One half of a water turbine for a pool cleaner, 30,000 a year. Measure from the seam at mid-width, outward.

A jet of 28 × 12 mm, centred on the seam, hits the vanes at 5 m/s with 8 N. The turbine runs at 600 rpm, clockwise seen from your half's outer end, and gives 0.06 N m, 0.08 at peak. The other half takes all of that to the wheels, so yours must pass its share across the seam. The other half's drum has a socket 25.4 across and 4.3 deep with five keys 2 wide, in line with the roots of your vanes, and its five vanes stand midway between yours.

The chamber has a radius of 37.5 and its side wall runs from 27 to 29.6 at the shaft, with a hole 16.6 across; its inner face leans in to 26.6 at the chamber's top and bottom. Beyond it your half drives a slow gear train: a 30-tooth gear, module 1.25, its teeth shifted inward by 0.3 module, at 38.4 to 42.4, its axis 25 away. The next gear on your shaft starts at 43.4. The shaft is a fixed 5 mm stainless rod, in dirty water without grease.

Vanes, bearing and pinion come out of one acetal moulding, which runs wet on steel. Five vanes, 1.6 mm thick and hollow toward the water, stand between a drum of 14 mm radius and a radius of 31.7 mm. An end disc of 36 mm radius keeps the water on them and clears the chamber's side wall by 1 mm at the shaft and by 0.6 mm at top and bottom.

A 4 mm long ring with five slots presses into the other half. The half's share at peak is about 0.04 N m, only 3 N in all at the keys.

A 16 mm neck passes the wall with 0.3 mm of room. The 25 mm centre distance and 30 teeth call for a 10-tooth pinion. So few teeth would be undercut, so they are shifted outward by 0.3 module. The bore runs with 0.1 mm a side at its tightest. The cavity forms the pinion, and the core the vanes, so both draw along the shaft.

The part in FreeCAD (millimetres):

```python
"""Left turbine half."""

import FreeCAD as App
import Part
from FreeCAD import Vector
from math import acos, atan2, cos, hypot, pi, radians, sin, tan

WALL = 2.4
RIB = 2.0
DRAFT = 0.7  # degrees
GAP = 0.3  # between pieces that pass each other
GRIP = 0.03  # a side, in press fits; these only seat a piece, and a shoulder or its neighbour keeps it in
LEAD_IN = 0.5
TURBINE_R, TURBINE_HALF = 36, 26
TURBINE_NECK_R, TURBINE_END = 8, 43.2
VANES, VANE_THICK, VANE_R, DRUM_R = 5, 1.6, 32, 14
VANE = [(DRUM_R - 1, -6), (23, -11), (VANE_R + GAP, 0)]  # radius, degrees
SEAM = -8  # degrees; the seams of round faces lie inside a vane and a slot of the lap
LAP_R, LAP_LONG = 12.7, 4
CHAMBER_HALF = 27
CHAMBER_WALL = 2.6
MODULE, PRESSURE_ANGLE, BACKLASH, SHIFT = 1.25, 20, 0.3, 0.3
STUB_FORM = (0.85, 1.15)
TURBINE_TEETH = 10
PIN_D = 5
BORE_R = PIN_D / 2 + 0.1

ORIGIN, UP = Vector(0, 0, 0), Vector(0, 0, 1)


def lean(length, draft=DRAFT):
    """What a drafted face gives way over that length."""
    return abs(length) * tan(radians(draft))


def polar(r, angle):
    return Vector(r * cos(radians(angle)), r * sin(radians(angle)), 0)


def outline(*points):
    return Face_from(points)


def Face_from(points):
    return Part.Face(Part.makePolygon(list(points) + [points[0]]))


def turned(*points):
    """An outline in r, z, turned about z."""
    profile = outline(*[polar(r, SEAM) + Vector(0, 0, z) for r, z in points])
    return profile.revolve(ORIGIN, UP, 360)


def tapered(lower, upper):
    """A ruled solid between two like outlines."""
    return Part.makeLoft([lower, upper], True, True)


def around(shape, start=0):
    """A copy of the shape for each vane."""
    return [shape.rotated(ORIGIN, UP, start + 360 / VANES * k) for k in range(VANES)]


def gear_outline(teeth, shift=0, form=STUB_FORM, grow=0):
    """Involute teeth, the first on +x, grown all round by grow."""
    angle = radians(PRESSURE_ANGLE)
    pitch = MODULE * teeth / 2
    base = pitch * cos(angle)
    addendum, dedendum = form
    tip, root = pitch + MODULE * (shift + addendum) + grow, pitch + MODULE * (shift - dedendum) + grow
    thick = MODULE * (pi / 2 + 2 * shift * tan(angle)) - BACKLASH / 2 + 2 * grow / cos(angle)

    def flank(r, tooth, side):
        roll = acos(min(base / r, 1))
        half = thick / (2 * pitch) + tan(angle) - angle - tan(roll) + roll
        turn = 2 * pi * tooth / teeth + side * half
        return Vector(r * cos(turn), r * sin(turn), 0)

    edges = []
    for k in range(teeth):
        rise = [flank(r, k, -1) for r in (base, (base + tip) / 2, tip)]
        fall = [flank(r, k, 1) for r in (tip, (base + tip) / 2, base)]
        edges += [
            Part.LineSegment(flank(root, k, -1), rise[0]).toShape(),
            Part.Arc(*rise).toShape(),
            Part.LineSegment(rise[2], fall[0]).toShape(),
            Part.Arc(*fall).toShape(),
            Part.LineSegment(fall[2], flank(root, k, 1)).toShape(),
            Part.LineSegment(flank(root, k, 1), flank(root, (k + 1) % teeth, -1)).toShape(),
        ]
    return Part.Wire(edges)


def drafted_gear(teeth, shift, zs, true_at, form=STUB_FORM):
    """Teeth that are true to size at true_at and smaller toward zs[1]."""
    ends = [gear_outline(teeth, shift, form, (true_at - z) * lean(1)).translated(Vector(0, 0, z)) for z in zs]
    return tapered(*ends)


def vane_outline(grow):
    """A vane, hollow toward the oncoming water."""
    rim, rounding = VANE_R - GAP + grow, VANE_THICK / 4
    runs, tips = [], []
    for side in (-1, 1):
        start, middle, end = [polar(*p) + Vector(0, side * (VANE_THICK / 2 + grow), 0) for p in VANE]
        circle = Part.Circle(start, middle, end)
        centre, radius = circle.Center, circle.Radius
        # the rounding touches both the face of the vane and the rim
        a, b, d = rim - rounding, radius + side * rounding, centre.Length
        turn = atan2(centre.y, centre.x) - acos((a * a + d * d - b * b) / (2 * a * d))
        way = Vector(cos(turn), sin(turn), 0)
        middle_of_rounding = way * a
        on_rim = way * rim
        on_face = centre + (middle_of_rounding - centre).normalize() * radius
        outward = (on_face - middle_of_rounding).normalize() + way
        corner = middle_of_rounding + outward.normalize() * rounding
        runs.append([(start, middle, on_face), (on_face, corner, on_rim)])
        tips.append(on_rim)
    low, high = runs
    arcs = low + [(tips[0], (tips[0] + tips[1]).normalize() * rim, tips[1])] + [p[::-1] for p in reversed(high)]
    edges = [Part.Arc(*p).toShape() for p in arcs]
    edges.append(Part.LineSegment(arcs[-1][2], arcs[0][0]).toShape())
    return Part.Wire(edges)


def turbine_half(teeth_end):
    """From the middle seam to the end of its hub."""
    disc, neck_top = TURBINE_HALF - WALL, CHAMBER_HALF + CHAMBER_WALL + 0.4
    half = turned(
        (DRUM_R - WALL, 0), (DRUM_R - 0.2, 0), (DRUM_R + 0.1, disc), (TURBINE_R - RIB - 0.2, disc), (TURBINE_R - RIB, disc - 3), (TURBINE_R - 0.1, disc - 3),
        (TURBINE_R, disc), (TURBINE_R - 0.1, TURBINE_HALF), (TURBINE_NECK_R, TURBINE_HALF), (TURBINE_NECK_R - 0.1, neck_top),
        (BORE_R, neck_top), (BORE_R, neck_top - 1), (TURBINE_NECK_R - WALL - 0.1, neck_top - 3), (TURBINE_NECK_R - WALL, disc), (DRUM_R - WALL - 0.3, disc),
    )
    vane = tapered(vane_outline(0), vane_outline(lean(disc, 1.2)).translated(Vector(0, 0, disc + 1)))
    half = half.fuse(around(vane)).removeSplitter()

    def inside_corner(edge):
        ends = [(hypot(v.X, v.Y), v.Z) for v in edge.Vertexes]
        rs, zs = [r for r, z in ends], [z for r, z in ends]

        def ring(r, z):
            return all(abs(q - r) < 0.01 for q in rs) and all(abs(h - z) < 0.01 for h in zs)

        under_disc = all(abs(z - disc) < 0.01 for z in zs) and min(rs) > DRUM_R - WALL - 1 and max(rs) < TURBINE_R - 1
        vane_foot = all(abs(r - DRUM_R) < 0.5 for r in rs) and max(zs) - min(zs) > 1
        neck = ring(TURBINE_NECK_R, TURBINE_HALF) or ring(TURBINE_NECK_R - WALL - 0.1, neck_top - 3)
        return under_disc or vane_foot or neck

    half = half.makeFillet(VANE_THICK / 2, [e for e in half.Edges if e.Vertexes and inside_corner(e)])
    half = half.fuse(drafted_gear(TURBINE_TEETH, SHIFT, (neck_top, teeth_end), teeth_end - 4))
    bore = Part.makeCone(BORE_R + lean(TURBINE_END - disc), BORE_R, TURBINE_END - disc, Vector(0, 0, disc))
    deep = LEAD_IN + GAP
    funnel = Part.makeCone(BORE_R - GAP, BORE_R + LEAD_IN, deep, Vector(0, 0, TURBINE_END - deep))
    return half.cut(bore).cut(funnel)


def lap(grow, long):
    """The keyed lap that joins the two drums."""
    ring = turned(
        (DRUM_R - WALL, 0), (DRUM_R - WALL + lean(long), -long),
        (LAP_R + grow - lean(long), -long), (LAP_R + grow, 0),
    )
    x, wide, deep = LAP_R - WALL, RIB / 2 + grow, long + 1
    foot = wide + lean(deep)
    slot = outline(
        Vector(x, -wide, 0), Vector(x, wide, 0), Vector(x, foot, -deep), Vector(x, -foot, -deep),
    ).extrude(Vector(2 * WALL, 0, 0))
    return ring.cut(around(slot, VANE[0][1]))


def make_left_turbine_half():
    return turbine_half(TURBINE_END).fuse(lap(GRIP, LAP_LONG))


result = make_left_turbine_half()
Part.show(result)
```
